A hydraulic spool valve has a return spring at one end of its bore. We need the part that closes this end and backs the spring. All depths are from the body's end face.

- Thread in the body: M20 x 1, from 2.1 to 9 mm deep, tightened to 30 Nm.
- Seal: an O-ring 18 x 1.5 mm, in a counterbore 20.3 mm across and 2.1 mm deep.
- Spring: 12 mm outside. Its outer end must sit 4 mm outside the face, which sets its preload. Its inner end rides on a washer 13 mm across, which comes out to 6 mm deep.
- A 2 mm vent opens into the chamber at 10.5 mm deep, 7.9 mm off the axis, and must stay open.
- Pressure: 210 bar of mineral oil, -20 to 80 °C.
- A fitter removes the part with a spanner to reach the spool.

Quantity: 60,000 a year.

The spring ends 4 mm outside the body, so the plug is a hollow cap. It is turned from free-cutting hexagon bar: the 24 mm spanner flats come with the stock and need no milling.

The bore is 14 mm across, which leaves the moving washer 0.5 mm all round. It is 11.5 mm deep and leaves a 3 mm floor. At 210 bar the floor sees about 0.75 x 21 x 7² / 3² = 86 N/mm², well below the steel's yield.

The O-ring sits on an 18 mm neck behind the thread. The gap to the counterbore is 1.15 mm, so the 1.5 mm cord is squeezed by 23%. The neck's wall is 2 mm. Tightening pulls it with about 30 / (0.2 x 0.02) = 7,500 N over 100 mm², or 75 N/mm².

The nose ends 7.5 mm deep, 3 mm short of the chamber's floor, so oil from the vent can pass. Its tip is chamfered to start the thread.

The model, in OpenSCAD:

```openscad
// End plug.

$fn = 96;

BODY_L = 65;
NOSE_D = 20;
NOSE_L = 7.5;
NOSE_CHAMFER = 0.7;
SEAL_NECK = 18;
SEAL_W = 2.1;
STROKE = 3;
SPOOL_SHOULDER = 24;
SEAT_T = 1;
SPRING_L = 13;
SEAT_X = SPOOL_SHOULDER - STROKE / 2;
SPRING_X = SEAT_X + SEAT_T;
CAP_AF = 24;
CAP_H = 7;
CAP_BORE = 14;
CAP_FLOOR = SPRING_X + SPRING_L - BODY_L / 2;
eps = 0.01;

// A cylinder on the z axis.
module rod(d, start, end) {
    translate([0, 0, start])
        cylinder(d = d, h = end - start);
}

// A section of [diameter, z] corners, revolved about the z axis.
module revolved(corners) {
    rotate_extrude()
        polygon([for (c = corners) [c[0] / 2, c[1]]]);
}

module threaded_nose() {
    revolved([
        [0, -NOSE_L],
        [NOSE_D - 2 * NOSE_CHAMFER, -NOSE_L],
        [NOSE_D, -NOSE_L + NOSE_CHAMFER],
        [NOSE_D, -SEAL_W],
        [SEAL_NECK, -SEAL_W],
        [SEAL_NECK, eps],
        [0, eps]
    ]);
}

module plug() {
    difference() {
        union() {
            threaded_nose();
            linear_extrude(CAP_H)
                circle(r = CAP_AF / 2 / cos(30), $fn = 6);
        }
        revolved([
            [CAP_AF - 1, CAP_H],
            [CAP_AF + 5, CAP_H - 1.5],
            [CAP_AF + 5, CAP_H + eps],
            [CAP_AF - 1, CAP_H + eps]
        ]);
        rod(CAP_BORE, -NOSE_L - eps, CAP_FLOOR);
    }
}

plug();
```
